- Foot, pump housing and valve body of the pedal-driven ram that raises a welding table.
- Datum: x = 0 on the ram's axis, z = 0 at the foot pin, z up the ram.
- Foot pin: x = -16, in two bushes 18 x 20 mm, between plates 62 apart.
- Cylinder: 34 nose landing at z = 54, thread M36 x 1.5. Round it, an oil tube of 56 bore stands at z = 58.
- Pump barrel: x = 34, M28 x 1.5, collar at z = -15, with a 32 mm seal seat. The plunger's 20 mm flange rises to z = 30.3.
- Pedal shaft: x = 12, z = -41.3, in two bushes 24 x 12, with a 36.5 wide rocker between them.
- Release pin: 6 mm, pushed up at x = -2 by toe force. A washer under an M4 screw at y = 8.1 keeps it in.
- Suction strainer: 6 mm, pressed into the passage mouth at x = 10, y = 20, z = 78, and standing up into the oil tube.
- 190 bar at rated load; relief at 225. Height must hold for a shift. A 0.45 throttle slows lowering, never pumping.
- 1,000 a year.

One solid block joins pump, valves and ram without pipes that could leak. It is milled from S355, since rolled steel has no pores to seep at 225 bar.

The inlet and holding balls sit one above the other in a stepped bore, and the pump's port enters between them. This bore and the lowering valve's open into the cylinder's socket, so the cylinder covers them and they need no plugs of their own. Straight cross passages are drilled from outside and plugged.

The lowering valve has its own way back to the tank, so only returning oil meets the throttle. Its seat is 2.7 mm at mid-width: 19 MPa × 5.7 mm² = 109 N on the release pin. On the holding seat, 7.2 mm, it would be 770 N. The seats are lapped, then coined with a ball, to hold the height.

The thinnest outer wall under pressure is 3 mm, beside the barrel's seal seat. Taken as a 32/38 mm ring, it sees 132 MPa at 225 bar. Two ears below carry the pedal shaft.

The model, in CadQuery:

```python
"""Pump block."""

from math import asin, cos, radians, sin, sqrt
import cadquery as cq

BUSH_D = 18
FOOT_OFF = 16
BODY_D = 60
TANK_D = 56
CYLINDER_M = 36
FINE = 1.5
BLOCK_BACK, UNDER_Z, STEP_Z, BLOCK_Z, NECK_Z, SPIGOT_Z, SPIGOT_D, TANK_RING_AT = -34, -15, 20, 38, 58, 78, TANK_D - 0.3, 6
FLOOR_Z = 54
REGISTER_D = 34
SEAL_AT = 3.5
SEAL_LAND = 6
TAP_END = 8.5
GROOVES = {1.5: (1.15, 2), 2.5: (2, 3.1), 3: (2.4, 4)}  # O-ring cord: depth and width of its groove
PUMP_X = 34
SHAFT_X = 12
BULGE_R = 19
PLUNGER_BORE = 14
PLUNGER_OUT = 1.5
FLANGE = (20, 2.5)
BARREL_M = 28
COLLAR_T = 5
BARREL_L = 23
RING_SEAT = (32, 2)
BARREL_TAP = 16.5
SPRING_TOP = 34
CRANK, CRANK_REST = 24, -45  # the crank starts steep, where the tread's lever is shortest
HUB_R = 13
TAIL = 16
TAIL_R = 5
CAM_ROLLER = (8.01, 24, 15)
SHAFT_BUSH = (24, 12)
EAR_R = 17
EAR_Y = 18.5
DOWEL = (6, 20)
DOWEL_Y = -10
CHECK_X, INLET_Z, INLET_SEAT, HOLD_Z, HOLD_SEAT, RETAINER_Z, BALL_D, HOLD_BALL = 10, 20, 4.5, 35, 7, 47, 6, 9
VALVE_X = -2
LOWER_Z = 23
SMALL_SEAT = 2.5
THROTTLE_Z = 45
RELIEF_Y = 5.5
BAND = 0.2  # width of a seat
SUCTION_Y, RETURN_X, SUCTION_Z, PRESSURE_Z, PORT_D, PASSAGE_D, PLUG_D, PLUG_SEAT = 20, -22.5, 15, 28, 4, 4.8, 6, 6.5
RELEASE_D = 6
GUIDE_TOP = 19
KEEPER_Y = 8.1
LEAD_IN = 0.6
PRESS, LIFT = 64, 10


def seated(ball, hole):
    """Height of a ball's centre over the edge that it lies in."""
    return sqrt(ball**2 - hole**2) / 2


def seat_depth(ball, port):
    return seated(ball, port) - seated(ball, port + 2 * BAND)


PUMP_STROKE = round(CRANK * (sin(radians(CRANK_REST + PRESS)) - sin(radians(CRANK_REST))), 1)
BARREL_Z = UNDER_Z - COLLAR_T
PLUNGER_Z, PLUNGER_L = BARREL_Z - PLUNGER_OUT - PUMP_STROKE, PUMP_STROKE + PLUNGER_OUT + BARREL_L + FLANGE[1]
CHAMBER_Z = PLUNGER_Z + PLUNGER_L + PUMP_STROKE + 1
PUMP_BORES = [(PLUNGER_BORE + 0.5, SPRING_TOP), (FLANGE[0] + 1, CHAMBER_Z), (BARREL_M - FINE, BARREL_Z + BARREL_L + 1),
              (RING_SEAT[0], UNDER_Z + RING_SEAT[1])]
SHAFT_Z = round(PLUNGER_Z - CAM_ROLLER[1] / 2 - CRANK * sin(radians(CRANK_REST)), 2)
RELEASE_Z = round(SHAFT_Z + HUB_R + 0.1, 2)
RELEASE_LIFT = round(TAIL * sin(radians(LIFT)) - (HUB_R - TAIL_R) * (1 - cos(radians(LIFT))) - 0.1, 2)
DOWEL_Z = round(RELEASE_Z + RELEASE_LIFT, 2)  # a dowel stops the lifted pedal
RELIEF_PLUG_Y = BODY_D / 2 - 7
SEATS = [((CHECK_X, 0, INLET_Z), (0, 0, 1), BALL_D, INLET_SEAT), ((CHECK_X, 0, HOLD_Z), (0, 0, 1), HOLD_BALL, HOLD_SEAT),
         ((VALVE_X, 0, LOWER_Z), (0, 0, 1), BALL_D, SMALL_SEAT), ((CHECK_X, RELIEF_Y, PRESSURE_Z), (0, 1, 0), BALL_D, SMALL_SEAT)]


def rod(d, z0, z1, at=(0, 0), plane="XY"):
    """A round from z0 to z1 along the plane's normal."""
    return cq.Workplane(plane).workplane(offset=z0).center(*at).circle(d / 2).extrude(z1 - z0)


def countersink(d, width, depth, at, facing):
    """A cone at the mouth of a hole of d; the mouth lies at a point and faces out."""
    return cq.Solid.makeCone(d / 2 + width, d / 2, depth, cq.Vector(*at), cq.Vector(*facing) * -1)


COARSE = {4: 0.7, 5: 0.8, 6: 1, 8: 1.25, 12: 1.75}


def tapped(m, z, depth, at=(0, 0)):
    """A blind thread from z, drilled three pitches deeper."""
    return rod(m, z, z + depth, at).union(rod(round(m - COARSE[m], 1), z, z + depth + 3 * COARSE[m], at))


def ring_groove(sealed_d, cord, z, inside=False):
    """An O-ring groove about z, against a bore or (inside) a rod of sealed_d."""
    depth, width = GROOVES[cord]
    inner, outer = (sealed_d - 1, sealed_d + 2 * depth) if inside else (sealed_d - 2 * depth, sealed_d + 1)
    return cq.Workplane("XY").workplane(offset=z - width / 2).circle(outer / 2).circle(inner / 2).extrude(width)


def block(lower):
    """The pump block: square round the foot pin, drop-shaped over it."""
    r, tip = BODY_D / 2, PUMP_X + BULGE_R
    if lower:
        z0, z1 = UNDER_Z, STEP_Z
        outline = [(BLOCK_BACK, -r), (PUMP_X, -r), (tip, -15), (tip, 15), (PUMP_X, r), (BLOCK_BACK, r)]
        radii = [6] * 6
    else:
        z0, z1 = STEP_Z, BLOCK_Z
        a = asin((r - BULGE_R) / PUMP_X)
        nose = (r - tip * sin(a)) / cos(a)
        # the rear side stays flat for the relief plug
        outline = [(BLOCK_BACK, -r), (r * (1 - cos(a)) / sin(a), -r), (tip, -nose), (tip, nose), (CHECK_X + 16, r), (BLOCK_BACK, r)]
        radii = [22, r, 10, 10, 10, 22]
    solid = cq.Workplane("XY").workplane(offset=z0).polyline(outline).close().extrude(z1 - z0)
    for corner, radius in zip(outline, radii):
        solid = solid.edges(cq.selectors.NearestToPointSelector((*corner, (z0 + z1) / 2))).fillet(radius)
    return solid


top, rear = SPIGOT_Z, BODY_D / 2
body = (
    block(lower=True)
    .union(block(lower=False))
    .union(rod(BODY_D, BLOCK_Z, NECK_Z))
    .union(rod(SPIGOT_D, NECK_Z, top).faces(">Z").edges().chamfer(0.5))
    .cut(ring_groove(TANK_D, 2.5, NECK_Z + TANK_RING_AT))
)

# ears for the pump shaft, and the seat of the foot pin's bushes
ear = (
    cq.Workplane("XY")
    .box(2 * EAR_R, BODY_D / 2 - EAR_Y, UNDER_Z - SHAFT_Z + EAR_R, centered=(True, False, False))
    .edges("|Y and <Z")
    .chamfer(8)
    .translate((SHAFT_X, EAR_Y, SHAFT_Z - EAR_R))
)
body = (
    body.union(ear)
    .union(ear.mirror("XZ"))
    .cut(rod(SHAFT_BUSH[0], -BODY_D, BODY_D, (SHAFT_X, SHAFT_Z), "XZ"))
    .cut(rod(BUSH_D, -BODY_D, BODY_D, (-FOOT_OFF, 0), "XZ"))
)

# socket of the cylinder, whose nose is sealed by an O-ring and lands on the floor
for d, z in (CYLINDER_M, TAP_END), (CYLINDER_M - FINE, SEAL_LAND), (REGISTER_D, 0):
    body = body.cut(rod(d, FLOOR_Z + z, top))
body = body.cut(ring_groove(REGISTER_D, 1.5, FLOOR_Z + SEAL_AT, inside=True))

# pump chamber, and the seat of the barrel's O-ring
for d, z in PUMP_BORES + [(BARREL_M, UNDER_Z + BARREL_TAP)]:
    body = body.cut(rod(d, UNDER_Z, z, (PUMP_X, 0)))

# holding and inlet valves
for d, z in (12, RETAINER_Z - 4), (10.2, HOLD_Z), (HOLD_SEAT, INLET_Z), (INLET_SEAT, SUCTION_Z):
    body = body.cut(rod(d, z, FLOOR_Z, (CHECK_X, 0)))

# lowering valve: throttle and seat from above, the release pin's guide from below
for d, z in (8, THROTTLE_Z - 3), (7, LOWER_Z), (SMALL_SEAT, GUIDE_TOP):
    body = body.cut(rod(d, z, FLOOR_Z, (VALVE_X, 0)))
body = (
    body.cut(rod(RELEASE_D, UNDER_Z, GUIDE_TOP, (VALVE_X, 0)))
    .cut(countersink(RELEASE_D, LEAD_IN, LEAD_IN * sqrt(3), (VALVE_X, 0, UNDER_Z), (0, 0, -1)))
    .cut(tapped(4, UNDER_Z, 9, (VALVE_X, KEEPER_Y)))
    .cut(rod(DOWEL[0], UNDER_Z, DOWEL_Z + DOWEL[1], (VALVE_X, DOWEL_Y)))
)

# suction and return passages, open to the reservoir at the top, where the suction mouth takes the strainer;
# cross passages for suction, return and pump pressure, each with a plug at its outer end
for at in (CHECK_X, SUCTION_Y), (RETURN_X, 0):
    body = body.cut(rod(PASSAGE_D, SUCTION_Z, top, at)).cut(rod(PLUG_D, top - PLUG_SEAT, top, at))
for d, y in (PASSAGE_D + 0.2, -4), (PLUG_D, rear - PLUG_SEAT):
    body = body.cut(rod(d, y, rear, (SUCTION_Z, CHECK_X), "ZX"))
for d, x in (PASSAGE_D + 0.2, VALVE_X), (PLUG_D, BLOCK_BACK + PLUG_SEAT):
    body = body.cut(rod(d, BLOCK_BACK, x, (0, SUCTION_Z), "YZ"))
for d, x in (PORT_D, CHECK_X), (PLUG_D, PUMP_X + BULGE_R - PLUG_SEAT):
    body = body.cut(rod(d, x, PUMP_X + BULGE_R, (0, PRESSURE_Z), "YZ"))

# relief valve, which spills into the suction passage
for d, y in (10, RELIEF_PLUG_Y - 3), (9, SUCTION_Y - 5), (8, RELIEF_Y), (SMALL_SEAT, 0):
    body = body.cut(rod(d, y, rear, (PRESSURE_Z, CHECK_X), "ZX"))
for at, facing, ball, port in SEATS:
    body = body.cut(countersink(port, BAND, seat_depth(ball, port), at, facing))

result = body
```
